At the outer end of a 25 mm post on a robot's tool flange, a bought hose clamp has to be mounted sideways. The clamp's foot is 76 by 36 mm and 6 thick, with two 9 mm holes 54 mm apart; the hose's axis lies 50 mm above the foot's underside. The foot must stand parallel to the post, with its face 20 mm from the post's axis. A long M12 socket screw comes in from the outer end, passes through this part and the hollow post, and clamps them to the flange's collar. The hose pulls with up to 240 N. Nothing should snag the hose or the tool's cables. It's one per robot, 1,500 a year.

Two flat faces at right angles are all that's needed, so I saw a block from 6061 flat bar, chamfer its edges and drill it.

Its side is 76 by 36 mm, the same as the clamp's foot, so nothing sticks out beyond the clamp. It is 40 mm deep with the post's hole in the middle, which puts the foot 20 mm from the axis. Left sharp from the saw, its outer edges could catch or cut a cable that rubs on them, so all twelve have a 1 mm chamfer. The clamp's foot still has a flat of 74 by 34 mm to stand on.

The M12 screw passes through a 13.5 mm hole, and its head sinks into a 20 mm counterbore, 13 deep, out of the cables' way. Below the head 23 mm of metal remains to spread the clamping force onto the post.

Two M8 threads, 54 mm apart and 16 deep, take the clamp. They stay about 13 mm clear of the counterbore. Two diameters of thread in aluminium are ample for 240 N, and the clamp can be changed without loosening the post.

CAD program (OpenSCAD, mm):

```openscad
// Holder block.

$fn = 96;

eps = 0.5;

BLOCK = [76, 40, 36];
CHAMFER = 1;

CLAMP_PITCH = 54;
CLAMP_D = 8;
CLAMP_THREAD = 1.25;
CLAMP_DEPTH = 16;

POST_CLEAR = 13.5;
POST_HEAD = [20, 13];  // a counterbore's [d, depth]

module chamfered_block(size, c) {
    translate([0, 0, size.z / 2])
        hull() {
            cube([size.x, size.y - 2 * c, size.z - 2 * c], center = true);
            cube([size.x - 2 * c, size.y, size.z - 2 * c], center = true);
            cube([size.x - 2 * c, size.y - 2 * c, size.z], center = true);
        }
}

// Tapped hole down from z = 0, with its deeper pilot and drill point.
module tapped_hole(d, depth, pitch) {
    // Diameter and depth of the drilled hole.
    pilot_d = d - pitch;
    pilot_depth = depth + 2 * pitch;
    rotate_extrude()
        polygon([
            [0, eps],
            [0, -pilot_depth - 0.3 * pilot_d],
            [pilot_d / 2, -pilot_depth],
            [pilot_d / 2, -depth],
            [d / 2, -depth],
            [d / 2, eps]
        ]);
}

// Through hole with a counterbore in the top.
module post_hole() {
    translate([0, 0, -eps])
        cylinder(d = POST_CLEAR, h = BLOCK.z + 2 * eps);
    translate([0, 0, BLOCK.z - POST_HEAD[1]])
        cylinder(d = POST_HEAD[0], h = POST_HEAD[1] + eps);
}

difference() {
    chamfered_block(BLOCK, CHAMFER);  // hose and cables rub here

    for (x = [-1, 1] * CLAMP_PITCH / 2)
        translate([x, BLOCK.y / 2, BLOCK.z / 2])
            rotate([-90, 0, 0])
                tapped_hole(CLAMP_D, CLAMP_DEPTH, CLAMP_THREAD);

    post_hole();
}
```
